Five semiconductors on a mains supply's board give off 30 W together and need cooling; 100,000 sets a year.

Datum in mm: x from the face the devices are screwed to (minus is behind it), y along the board from the part's front end, z up from the board.
- Device centres: y 13, 35, 48, 64 and 78, with M3 screw holes at z 17.5. The first is 22 wide and 21.5 high; the others are 10.2 wide and 20.8 high. M3 x 8 screws pass tabs 2.7 to 3.5 thick.
- Their solder holes start at x 2.6; the part is live, and must keep off the pads.
- Board holes for M3 screws from below: x -10, y 6 and 82.
- Insulated wall at x -19, roof at z 32.2, wires at x 15.
- Air at up to 40 °C flows along y, 3 to 6 l/s.
- Target: at most 50 K above the air.

Air along y suits an extrusion with lengthwise fins, so this is 6063-T6 sawn to 88, then drilled and tapped.

A spine 4 thick carries the devices. Behind it stand eight fins, 1 thick and 14 deep, mostly 2.2 apart. One gap is 3.4 wide and centred at z 17.5, because the device screws come through the spine there and need room for their tips.

The space above the devices is free, so the top three fins also reach 14 forward over them. The lowest clears the tallest body by 0.9. In all, the fins have about 0.027 m² of surface. At some 30 W/m²K that is 1.2 K/W, or 37 K at 30 W; a test must confirm it.

The foot is 3 thick, with two M3 threads for the screws from below. Its front edge slopes back by 1.5 at the board to keep the live metal off the pads. The section reaches 18 behind the devices' face and 29.8 up, inside wall and roof.

The model, in FreeCAD:

```python
"""Primary heat sink."""

import FreeCAD as App
import Part
from FreeCAD import Vector

M3 = 3
SINK_W, SPINE, FIN, FIN_GAP, SCREW_GAP = 18, 4, 1, 2.2, 3.4
FIN_GAPS = [FIN_GAP] * 4 + [SCREW_GAP] + [FIN_GAP] * 3  # the wide one takes the screws' tips
SINK_FOOT, SINK_RELIEF, EAVES = 3, 1.5, 14  # the foot stands back from the pads; the top three fins also reach over the semiconductors
SINKS = {"primary": (64, 88)}  # y of the sink's front end, from the supply's front panel; length
SINK_FOOT_X, SINK_FOOT_END, DEVICE_HOLE_Z = -10, 6, SINK_FOOT + 4 * (FIN_GAP + FIN) + SCREW_GAP / 2
PARTS = {"D1": 77, "Q1": 99, "D2": 112, "Q2": 128, "Q3": 142}  # y of the packages that are screwed to the sink, also from the front panel

name = "primary"

start, length = SINKS[name]
tops = [SINK_FOOT + sum(FIN_GAPS[:i + 1]) + (i + 1) * FIN for i in range(len(FIN_GAPS))]

# In x and z, from the face that the semiconductors lie on.
profile = [
    (-SINK_W, 0), (-SINK_RELIEF, 0), (0, SINK_FOOT), (0, tops[-1]),
    (-SPINE, tops[-1]), (-SPINE, SINK_FOOT), (-SINK_W, SINK_FOOT), (-SINK_W, 0),
]
outline = Part.makePolygon([Vector(x, 0, z) for x, z in profile])
sink = Part.Face(outline).extrude(Vector(0, length, 0))

fins = []
for z in tops:
    reach = EAVES if z in tops[-3:] else 0
    fins.append(Part.makeBox(SINK_W + reach, length, FIN, Vector(-SINK_W, 0, z - FIN)))
sink = sink.multiFuse(fins).removeSplitter()
sink = sink.makeFillet(0.4, [e for e in sink.Edges if e.BoundBox.YLength > length / 2])

device_holes = [
    Part.makeCylinder(M3 / 2, SPINE + 1, Vector(0, y - start, DEVICE_HOLE_Z), Vector(-1, 0, 0))
    for y in PARTS.values()
]
foot_holes = [
    Part.makeCylinder(M3 / 2, SINK_FOOT + 1, Vector(SINK_FOOT_X, y, 0))
    for y in (SINK_FOOT_END, length - SINK_FOOT_END)
]

result = sink.cut(device_holes + foot_holes)
Part.show(result)
```
